When the suction fan of a scrubber-dryer runs, the lid of its dirty-water tank must seal, though it is only pushed on by hand. The tank's opening is 300 × 204 mm with 50 mm corners and lies in an arched roof of about 270 mm radius; round it runs a seat at least 20 mm wide, but only about 15 mm at the finger pocket in front, and the lid's underside, which follows the same arch, comes to rest 3 mm above that seat, borne by the seal alone. A rim under the lid goes into the opening; the sponge strip round it stands out 2 mm beyond the opening's edge until it is pressed in. Suction of up to 15 kPa draws the lid down with about 900 N; the seal, one for each of 400 machines a year, stays with the lid, and meets dirty water and detergent daily.

The seal has to fill 3 mm and still press back. I make it 4.6 mm thick, so that it is squeezed by a third when the lid is down.

It is a closed ring of soft foam, 12 mm wide. Its inner edge stands 3 mm outside the opening, clear of the strip on the lid's rim, and it stays within the seat, though at the finger pocket its outer edge all but meets the seat's. The ring's area is about 11,700 mm², so 900 N press it with some 77 kPa. As nothing else bears the lid, the foam must give by a third at just that load: I take a closed-cell EPDM foam that needs about 50 kPa for a quarter. A much softer one would let the lid sink further, and an open-cell one would soak up the dirty water and leak.

Over half the width of the opening the arch falls by some 47 mm. But it bends almost only one way, so a flat ring cut from sheet lies on it without puckering, while a strip would have a joint that can leak. So I have it cut with a steel-rule die from foam sheet split to 4.6 mm; it needs no mould. The cut follows the outline of the part's underside laid flat, about 360 mm across where the bent ring measures 330. The top face is glued to the lid, and takes the arch from it.

The part in CadQuery (millimetres):

```python
"""Lid gasket, bent as it lies on the lid. The origin is the machine's: z is the height above the floor, the front is toward -y, and the opening's middle lies at x = 0, y = 104."""

from math import asin, cos, sin
import cadquery as cq

BODY_HALF = 250
ROOF = [(-500, 556, 8), (-474, 577, 15), (-430, 609, 35), (-368, 655, 62), (-290, 711, 82), (-203, 768, 89), (-76, 838, 93), (60, 892, 92), (240, 932, 85), (420, 949, 76)]  # y, crown, fall at x = 200
LID_T = 3
TOP_SEAT = 6
TOP_MOUTH = (104, 300, 204, 50)


def run_through(rows, count):
    """Rows at even steps along a smooth curve through the given ones."""
    curve = cq.Edge.makeSpline([cq.Vector(*row) for row in rows])
    return [curve.positionAt(k / (count - 1)).toTuple() for k in range(count)]


def inset(grid, wall, axis):
    """A grid of section points moved in by a wall; each stays in its section's plane."""
    def moved(i, j):
        across = grid[i][min(j + 1, len(grid[i]) - 1)] - grid[i][max(j - 1, 0)]
        along = grid[min(i + 1, len(grid) - 1)][j] - grid[max(i - 1, 0)][j]
        normal = along.cross(across).normalized()
        level = normal - axis * normal.dot(axis)
        return grid[i][j] + level * (wall / level.Length ** 2)
    return [[moved(i, j) for j in range(len(row))] for i, row in enumerate(grid)]


def roof(depth=0.0):
    """All that lies more than depth under the arched roof."""
    grid = []
    for y, crown, sag in run_through(ROOF, 15):
        r = (200 ** 2 + sag ** 2) / (2 * sag)
        reach = asin((BODY_HALF + 6) / r)
        grid.append([cq.Vector(r * sin(reach * k / 6), y, crown - r + r * cos(reach * k / 6)) for k in range(6, -7, -1)])
    sections = []
    for row in inset(grid, -depth, cq.Vector(0, 1, 0)):
        feet = [row[-1], cq.Vector(row[-1].x, row[0].y, 0), cq.Vector(row[0].x, row[0].y, 0), row[0]]
        sections.append(cq.Wire.assembleEdges([cq.Edge.makeSpline(row, parameters=list(range(13))), *(cq.Edge.makeLine(a, b) for a, b in zip(feet, feet[1:]))]))
    return cq.Solid.makeLoft(sections)


def mouth(size, by=0.0):
    """An upright block with the mouth's outline, grown by a margin."""
    y, wide, long, corner = size
    return (
        cq.Workplane("XY", origin=(0, y, 760))
        .rect(wide + 2 * by, long + 2 * by)
        .extrude(240)
        .edges("|Z")
        .fillet(corner + by)
    )


result = (
    mouth(TOP_MOUTH, 15)
    .cut(mouth(TOP_MOUTH, 3))
    .intersect(cq.Workplane(obj=roof(LID_T)))
    .cut(cq.Workplane(obj=roof(TOP_SEAT + 1.6)))  # drawn free, 1.6 mm deeper than the seat; the fan's suction squeezes it by a third
)
```
